For transport in a van, a 170 kg patrol robot is held by straps at four corners, hooked to M6 eye bolts that replace two plain screws; this plate lies under them and protects the painted aluminium chassis. Measured from the midpoint between two M6 nuts, which sit 32 mm apart on a level line in an upright 4.76 mm wall, the wall is about 95 mm wide at that line and narrows evenly to 24 mm at its lower end, 36 mm down; a bumper bracket begins 26 mm above the line. Each corner takes 500 N, pulled outward and down, with hooks scraping on the plate and wet floors below. Forty are needed a year.

The plate has to spread the eyes' pressure and survive steel hooks. Paint would be scraped off by the hooks, so I choose bare stainless 304, 3.04 mm thick. It is a flat outline with two holes, so it is laser cut, then tumbled because hands and straps touch its edges.

Two 6.6 mm holes, 32 mm apart, clear the M6 threads. The outline is about 69 mm wide and 55 mm high and comes to a blunt point below, following the wall's taper and ending about 2 mm above its lower end. Its top stays some 4 mm under the bumper bracket. Every outer corner is rounded to 9 mm, so that no strap is cut. At least 10 mm of metal remains between each hole and the sloping lower edges, so the collars of the eyes bear on full plate.

The model, in build123d:

```python
"""Lashing plate.

The origin lies on the wall's face, 4 mm below the midpoint between the two nuts; y points up and z out of the wall.
"""

from build123d import *

UP = (0, 0, 1)
LEFT = (1, 0, 0)
CUT = Mode.SUBTRACT
SHEET = 3.04
CLEAR = {2.2: 2.6, 2.5: 2.9, 3: 3.4, 4: 4.5, 5: 5.5, 6: 6.6, 8: 9, 10: 11}


def site(point=(0, 0, 0), z=UP, x=None):
    """A place whose z axis points along z; its x axis is level unless given."""
    z = Vector(z).normalized()
    return Plane(point, x or (LEFT if abs(z.Z) > 0.999999 else Vector(UP).cross(z)), z).location


def axis_of(place):
    return Plane(place).z_dir


def grid(width, length, z=0, way=UP):
    """The corners of a rectangle, or the ends of a line if one size is 0."""
    return [site((x, y, z), way) for x in sorted({width / 2, -width / 2}) for y in sorted({length / 2, -length / 2})]


def on(parents, places):
    return [parent * place for parent in parents for place in places]


def lift(places, height):
    return on(places, [Pos(0, 0, height)])


HERE = [Location()]
LASHING_SCREWS = on([Pos(0, 4)], grid(32, 0, SHEET))


def rod(diameter, z0, z1, at=HERE, mode=Mode.ADD):
    with Locations(*lift(at, (z0 + z1) / 2)):
        Cylinder(diameter / 2, abs(z1 - z0), mode=mode)


def bore(diameter, z0, z1, at=HERE):
    rod(diameter, z0, z1, at, CUT)


def raised(sketch, z0, z1, at, mode):
    for place in lift(at, z0):
        extrude(place * sketch, amount=z1 - z0, dir=axis_of(place), mode=mode)


def prism(points, z0, z1, at=HERE, mode=Mode.ADD, radius=0):
    with BuildSketch() as outline:
        Polygon(*points, align=None)
        if radius:
            fillet(outline.vertices(), radius)
    raised(outline.sketch, z0, z1, at, mode)


with BuildPart() as part:
    prism([(0, -34), (36, 6), (26, 27), (0, 21), (-26, 27), (-36, 6)], 0, SHEET, radius=9)
    bore(CLEAR[6], -SHEET, 0, LASHING_SCREWS)

result = part.part
```
